A wall monitor to the left of a turning medical gantry needs a cover that makes it part of the wall.

Datum: screen centre on the wall's face; x to the right, y up, z out of the wall.

- Monitor: 456 × 346, its front at z = 136.5, carried by the wall. Visible picture 440 × 330.
- Three round posts Ø30 stand on the wall, 137 high, at (404, -148), (264, -148) and (264, 142). They carry the cover.
- Gantry axis at (1714, -198): from z = 10 outward, moving parts sweep a radius of 1,193.7 round it.
- Hand controllers hang below y = -225. The wall ends at x = -336.
- The wall's front layer, 6 thick, ends on a curve from (-85, -202) through (-19, 0) to (61, 202). Left of it the wall's face lies at z = -6.
- No visible screws; flame-retardant, wipeable, knocked by trolleys.
- 300 a year.

A box 650 mm long at 300 a year suits thermoforming: one cheap tool, with the screen opening routed afterwards. The sheet is ABS V0. Forming stretches it to about 2.2 times its area, so it must start about 7 mm thick to leave a mean wall of 3 mm.

The cover stands 140 off the wall, so its inside rests on the posts' ends and can be glued there; no screw shows. The monitor's front is then 0.5 behind the wall. The opening is 444 × 334 with corners of 3, and the face overlaps the monitor's rim by 6 all round. At the picture's own size, 440 × 330, any shift would hide an edge, and corners of 8 would hide the picture's corners.

Left of the front layer's edge, the rim is trimmed 6 lower, at z = -5.9. A rim at one level would hang 6.1 off the wall there: dirt would get in, and a knock would land on the monitor instead of the wall. The step stands about 1.5 clear of the layer's edge. The tool runs on to z = -20, 14 past the lowered rim, so the sheet reaches that far.

In plan it runs from x = -252 to 398 near the bottom and only to about 280 at the top, with a slanted side toward the gantry. The rounded lower corner is the closest point, 1,315.9 from the axis where the sweep begins. That clears it by 122, where an arm needs 120 and a hand 100. With the outline's corner 130 farther out, the cover would clear the sweep by only 0.3, which is less than a formed cover varies: the gantry could strike it, or crush a hand or arm that lies beside it when the gantry's widest part comes round. With the corner 100 farther out, the gap would be 28, which still crushes a hand. The post at (404, -148) would stand outside the cover, so its designer is asked to move it by 64 to (340, -148), with its screw hole in the wall. The cover's place must still be checked with the gantry turning. The sides have 1.5° of draft to leave the tool. Corners of 18 and a front edge of 9 let the sheet stretch without thinning to a tear.

CAD program (FreeCAD, mm):

```python
"""Left monitor pod."""

import math
import FreeCAD as App
import Part
from FreeCAD import Vector

WALL = 3
DRAFT = 1.5
RIM_GAP = 0.1
SKIRT = 20  # a forming tool runs on so far below z = 0, past the cover's rim
TRIM_DEPTH = 40
POD_OUTLINE, POD_H = [(1310, 1236), (1966, 1236), (1966, 1640), (1420, 1640)], 140  # the first corner leaves room for an arm beside the turning gantry
CORNER_R = 18
SCREEN, SCREEN_W, SCREEN_H = (1714, 1438), 440, 330
SCREEN_GAP = 2  # from the picture to the opening's edge
FASCIA_T = 6  # the wall's front layer
FRONT_LAYER = [(90, -210), (-62, 210), (-500, 210), (-500, -210)]  # where that lies under the right pod's rim, and 1.5 more
Z_AXIS = Vector(0, 0, 1)


def prism(points, z, height):
    corners = [Vector(x, y, z) for x, y in points]
    return Part.Face(Part.makePolygon(corners + corners[:1])).extrude(Vector(0, 0, height))


def corner_centres(points, radius):
    """The centres of the corner arcs of a convex, counterclockwise outline."""
    corners = [Vector(x, y, 0) for x, y in points]
    centres = []
    for i, p in enumerate(corners):
        n1 = Z_AXIS.cross(p - corners[i - 1]).normalize()
        n2 = Z_AXIS.cross(corners[(i + 1) % len(corners)] - p).normalize()
        centres.append(p + (n1 + n2) * (radius / (1 + n1.dot(n2))))
    return centres


def edge_section(height, edge_r, inset, lean):
    """Half section in XZ, from a corner's axis out to the drafted wall."""
    a = math.radians(lean)
    top, r = height - inset, edge_r - inset

    def wall_x(z):
        return CORNER_R - inset - z * math.tan(a)

    centre = Vector(wall_x(top - r) - r / math.cos(a), 0, top - r)

    def on_arc(angle):
        return centre + Vector(r * math.cos(angle), 0, r * math.sin(angle))

    start, middle = on_arc(a), on_arc((a + math.pi / 2) / 2)
    end = Vector(centre.x, 0, top)
    lower = Part.makePolygon([end, Vector(0, 0, top), Vector(0, 0, -SKIRT), Vector(wall_x(-SKIRT), 0, -SKIRT), start])
    return Part.Face(Part.Wire(lower.Edges + [Part.Arc(start, middle, end).toShape()]))


def mound(plan, height, edge_r, inset, lean=DRAFT):
    """The drafted body of a formed cover, with a round edge; an inset of WALL gives its inside."""
    centres = corner_centres(plan, CORNER_R)
    section = edge_section(height, edge_r, inset, lean)
    core = prism([(c.x, c.y) for c in centres], -SKIRT, height + SKIRT - inset)
    pieces = []
    for i, b in enumerate(centres):
        a, c = centres[i - 1], centres[(i + 1) % len(centres)]
        along = b - a
        outward = math.degrees(math.atan2(along.y, along.x)) - 90
        turn = math.degrees(along.getAngle(c - b))
        side = section.copy()
        side.Placement = App.Placement(a, App.Rotation(Z_AXIS, outward))
        pieces.append(side.extrude(along))
        corner = section.copy()
        corner.Placement = App.Placement(b, App.Rotation(Z_AXIS, outward))
        pieces.append(corner.revolve(b, Z_AXIS, turn))
    return core.multiFuse(pieces).removeSplitter()


def hollow(body, rim=RIM_GAP):
    """The wall between a cover's outside and inside, above its rim."""
    below = Part.makeBox(1000, 1000, SKIRT + 1 + rim, Vector(-500, -500, -SKIRT - 1))
    return body(0).cut(body(WALL)).cut(below)


def pod_body(inset):
    plan = [(x - SCREEN[0], z - SCREEN[1]) for x, z in POD_OUTLINE]
    return mound(plan, POD_H, 9, inset)


def screen_opening():
    w, h = SCREEN_W + 2 * SCREEN_GAP, SCREEN_H + 2 * SCREEN_GAP
    s = Part.makeBox(w, h, TRIM_DEPTH, Vector(-w / 2, -h / 2, POD_H + 1 - TRIM_DEPTH))
    return s.makeFillet(3, [e for e in s.Edges if e.BoundBox.ZLength > 1])


def make_right_monitor_pod():
    p = hollow(pod_body, RIM_GAP - FASCIA_T)
    # the rim steps up over the wall's front layer
    p = p.cut(prism(FRONT_LAYER, -SKIRT, SKIRT + RIM_GAP))
    return p.cut(screen_opening()).removeSplitter()


part = make_right_monitor_pod()

result = part.mirror(Vector(0, 0, 0), Vector(1, 0, 0))
Part.show(result)
```
